A robot's flywheel turns on a fixed spindle, and this part holds that spindle in the arm's front beam. The beam is a steel box, 50.8 × 25.4 mm with a 2.1 mm wall; the spindle passes through its 25.4 mm height.

Datum: the beam's top face, on the spindle's axis. The spindle is 24.99 mm in diameter. It comes in from below, and its head is 36 mm across with two flats 27 mm apart, 5 mm high. The bearing stack, 50 mm wide at its foot, must sit at +3 mm. A nut on top is tightened to 80 N m and clamps everything with about 25 kN. There is no room to hold the head with a spanner.

Hits push sideways with 4 kN, 48 mm above the stack's foot. Below the beam, stay within 15 mm. One is needed.

The beam's 2.1 mm walls cannot hold a spindle alone, so a solid steel sleeve goes through both and is welded to each. It is turned from S355, which welds well, 38 mm outside and 36.4 mm long. It stands 3 mm above the beam and 8 mm below it, which leaves a corner for a weld at both walls.

A slot across the lower end, 27.1 mm wide and 5 mm deep, takes the spindle's flatted head. It keeps the head from turning while the nut is tightened, and the head ends flush. Clamping puts 25 kN on about 330 mm² of slot floor, or 76 MPa.

Welding will distort the bore, so it is turned to 24.7 mm at first and reamed to 25 mm afterwards; the program shows it reamed. A side hit makes 4 × (48 + 3 + 12.7) = 255 N m about the beam's middle, which the two welded walls take as a couple.

The part in CadQuery (millimetres):

```python
"""Spindle boss. z = 0 is its lower end; the beam's top face lies at z = 33.4."""

import cadquery as cq

RAIL_H = 25.4
TAPER_BORE = 25
BOSS_D = 38
BOSS_PROUD = 3
BOSS_SLOT = 27.1
SPINDLE_HEAD_T = 5
BOSS_L = RAIL_H + 2 * BOSS_PROUD + SPINDLE_HEAD_T
ON = (True, True, False)

boss = (
    cq.Workplane("XY")
    .circle(BOSS_D / 2)
    .circle(TAPER_BORE / 2)
    .extrude(BOSS_L)
    .faces(">Z")
    .edges(cq.selectors.RadiusNthSelector(-1))
    .chamfer(0.6)
    .cut(cq.Workplane("XY").box(BOSS_SLOT, BOSS_D, SPINDLE_HEAD_T, centered=ON))
    .edges(cq.selectors.RadiusNthSelector(0))
    .edges("<Z")
    .chamfer(0.6)
)

result = boss
```
